Bottom half of a cargo drone's body: it encloses wiring and carries connectors and antennas, but no flight loads.
- Datum: aircraft centre at the joint with the upper half, tail toward +x. The outline there is a hexagon, 246 mm to its sides, with 104 mm corner radii.
- Arm rings, 40 mm across, leave at the corners on the joint line.
- Battery bay: flat top 60 mm below the datum. Posts with 8 mm ends meet it at ±70, ±128.
- Legs: 22 mm tubes, splayed 21° in y, pass the floor at ±108, ±182. They are fitted after the shell, from below.
- Four antennas hang upright at ±57, ±218, on 6.35 mm threads.
- M22 connectors: in the floor at x 198, y ±15 and ±45; in the tail, 24 mm down, at y ±30 and ±62. An M12 button sits at y 0.
- Lead grommet for a 20 mm hole at x -182.
- Port: a slit 4 mm high, sawn through the side at -45, -254, 33 mm down.
- Cooling air enters at the nose.
- Sun, salt, showers; 40 a year.

With no flight loads to bear, the shell can be 2 mm ASA, vacuum-formed over a cheap tool, then trimmed, routed and drilled. ASA keeps its strength in the sun.

The sides draw in by 5°, and a 26 mm radius joins them to the floor, so the sheet is not overstretched in the corner. That radius begins just where the antennas must hang. Each therefore gets a small drafted boss, 11 mm deep, whose level tip seats it upright.

The posts' ends pass through 8.5 mm holes, so the bay's screws bear on metal and not on plastic. The leg openings are slots of 31 × 25 mm. A sloping 22 mm tube needs about 24 mm one way, and the rest is room to thread it in from below.

Two slots, 12 mm wide, cut through the nose's rounded lower edge and let in air. Half-round notches of 41 mm clear the arm rings by 0.5 mm.

CAD program (FreeCAD, mm):

```python
"""Lower shell."""

import math
import FreeCAD as App
import Part
from FreeCAD import Vector

ARM_Z = 695  # arm axes above the ground
ARM_ANGLES = (30, 90, 150, 210, 270, 330)
SHELL_FLAT, SHELL_CORNER = 246, 104  # centre to a side at the seam; corner radius
SHELL_WALL = 2
SHELL_DRAFT = 5
BOWL_H, BOWL_EDGE = 60, 26
NOTCH_D = 41
WHIP_X, WHIP_Y, WHIP_BOSS_D, WHIP_BOSS_H, WHIP_BOSS_DRAFT, WHIP_HOLE = 57, 218, 18, 11, 22, 6.5
SLIT_Y, SLIT_W, SLIT_X, SLIT_TOP = 48, 12, 224, -36
LEG_SLOT = (31, 25)
GROMMET_X, GROMMET_D = 182, 20
INLET_YS = (30, 62)
INLET_Z = -24
INLET_D = 22
LINK_INLET_X = 198  # connectors in the floor; in y they match the studs of the two battery fuses inside
BUTTON_D = 12  # arming button in the tail
PORT_FACE, PORT_T, PORT_Z, PORT_H, PORT_SAW, PORT_DEPTH = 240, 88, -33, 4, 16, 3  # a sawn slit in the side
POST_X = 70
POST_Y = 128
POST_SPIGOT = 8
FUSE_Y = 30
FUSE_STUDS = 30
LEG_X = 108
LEG_SPLAY = 21
SKID_Y = 420
CAP_D = 34
SKID_Z = CAP_D / 2
LEG_Y = SKID_Y - (ARM_Z - SKID_Z) * math.tan(math.radians(LEG_SPLAY))  # where the leg passes the arm axes' height
SIDES = (1, -1)
UP, DOWN = Vector(0, 0, 1), Vector(0, 0, -1)


def tan(degrees):
    return math.tan(math.radians(degrees))


def polar(radius, degrees):
    return radius * math.cos(math.radians(degrees)), radius * math.sin(math.radians(degrees))


def four(x, y):
    return [(a * x, b * y) for b in SIDES for a in SIDES]


def six_sided(flat, corner, z):
    half = (flat - corner) * tan(30)
    reach = (flat - corner) / math.cos(math.radians(30)) + corner
    edges = []
    for angle in range(0, 360, 60):
        turn = App.Rotation(UP, angle)
        start = turn.multVec(Vector(flat, -half, z))
        end = turn.multVec(Vector(flat, half, z))
        middle = Vector(*polar(reach, angle + 30), z)
        following = App.Rotation(UP, angle + 60).multVec(Vector(flat, -half, z))
        edges.append(Part.LineSegment(start, end).toShape())
        edges.append(Part.Arc(end, middle, following).toShape())
    return Part.Wire(edges)


def shell_prism(inset, height):
    """The shell's drafted sides, from the seam up or down."""
    inset /= math.cos(math.radians(SHELL_DRAFT))
    far_inset = inset + abs(height) * tan(SHELL_DRAFT)
    seam = six_sided(SHELL_FLAT - inset, SHELL_CORNER - inset, 0)
    far = six_sided(SHELL_FLAT - far_inset, SHELL_CORNER - far_inset, height)
    return Part.makeLoft([seam, far], True, True)


def on_wall(angle, t, z):
    """A place on the outside of the shell's side at that angle, t along it and z from the seam: point and normal."""
    normal = polar(1, math.copysign(SHELL_DRAFT, z))
    turn = App.Rotation(UP, angle)
    point = Vector(SHELL_FLAT - abs(z) * tan(SHELL_DRAFT), t, z)
    return turn.multVec(point), turn.multVec(Vector(normal[0], 0, normal[1]))


LINK_INLET_YS = (FUSE_Y - FUSE_STUDS / 2, FUSE_Y + FUSE_STUDS / 2)
INLETS = [p for s in SIDES for p in [*((Vector(LINK_INLET_X, s * y, -BOWL_H), DOWN) for y in LINK_INLET_YS), *(on_wall(0, s * y, INLET_Z) for y in INLET_YS)]]
GROMMET_PLACE = (Vector(-GROMMET_X, 0, -BOWL_H), DOWN)
BUTTON_PLACE = on_wall(0, 0, INLET_Z)
PORT_SAW_AT = on_wall(PORT_FACE, PORT_T, PORT_Z)[0] + Vector(*polar(PORT_SAW / 2 - PORT_DEPTH, PORT_FACE), 0)
LEG_SLOTS = four(LEG_X, LEG_Y + (BOWL_H - SHELL_WALL) * tan(LEG_SPLAY))


def bowl_body(inset):
    """The lower shell as a full body: its outside, or with inset its inside."""
    rise, floor = BOWL_EDGE - 2, inset - BOWL_H - WHIP_BOSS_H
    tip = WHIP_BOSS_D - 2 * inset * tan(45 - WHIP_BOSS_DRAFT / 2)
    boss = Part.makeCone(tip / 2, tip / 2 + rise * tan(WHIP_BOSS_DRAFT), rise)
    boss = boss.makeFillet(2 * SHELL_WALL - inset, [e for e in boss.Edges if e.BoundBox.ZMax < 0.01])
    body = shell_prism(inset, inset - BOWL_H)
    bottom = [e for e in body.Edges if e.CenterOfMass.z < inset - BOWL_H + 0.01]
    body = body.makeFillet(BOWL_EDGE - inset, bottom)
    bosses = [boss.translated(Vector(x, y, floor)) for x, y in four(WHIP_X, WHIP_Y)]
    return body.multiFuse(bosses).removeSplitter()


def arm_notches():
    start = Vector(SHELL_FLAT + NOTCH_D * 0.55 - NOTCH_D / 2, 0, 0)
    notch = Part.makeCylinder(NOTCH_D / 2, NOTCH_D / 2, start, Vector(1, 0, 0))
    return [notch.rotated(Vector(0, 0, 0), UP, angle) for angle in ARM_ANGLES]


def slot(x, y, length, width, angle=0):
    """A slot's cutter, from SLIT_TOP down."""
    r = width / 2
    h = length / 2 - r
    outline = Part.Wire([
        Part.LineSegment(Vector(-h, -r, 0), Vector(h, -r, 0)).toShape(),
        Part.Arc(Vector(h, -r, 0), Vector(h + r, 0, 0), Vector(h, r, 0)).toShape(),
        Part.LineSegment(Vector(h, r, 0), Vector(-h, r, 0)).toShape(),
        Part.Arc(Vector(-h, r, 0), Vector(-h - r, 0, 0), Vector(-h, -r, 0)).toShape(),
    ])
    outline.Placement = App.Placement(Vector(x, y, SLIT_TOP), App.Rotation(UP, angle))
    return Part.Face(outline).extrude(Vector(0, 0, -BOWL_H))


def through_wall(places, d):
    depth = 3 * SHELL_WALL
    return [Part.makeCylinder(d / 2, depth, point - axis * (depth / 2), axis) for point, axis in places]


outside, inside = bowl_body(0), bowl_body(SHELL_WALL)
shell = outside.cut(inside)
for notch in arm_notches():
    shell = shell.cut(notch)
slots = [slot(x, y, *LEG_SLOT, angle=90) for x, y in LEG_SLOTS]
slots += [slot(-SHELL_FLAT, s * SLIT_Y, 2 * (SHELL_FLAT - SLIT_X), SLIT_W) for s in SIDES]  # air inlets in the nose
shell = shell.cut(slots)
holes = through_wall([(Vector(*p, -BOWL_H), DOWN) for p in four(POST_X, POST_Y)], POST_SPIGOT + 0.5)
holes += through_wall([GROMMET_PLACE], GROMMET_D)
holes += through_wall([(Vector(*p, -BOWL_H - WHIP_BOSS_H), DOWN) for p in four(WHIP_X, WHIP_Y)], WHIP_HOLE)
holes += through_wall([BUTTON_PLACE], BUTTON_D + 0.5)
holes += through_wall(INLETS, INLET_D + 0.5)
shell = shell.cut(holes)
shell = shell.cut(Part.makeCylinder(PORT_SAW / 2, PORT_H, PORT_SAW_AT - Vector(0, 0, PORT_H / 2)))

result = shell
Part.show(result)
```
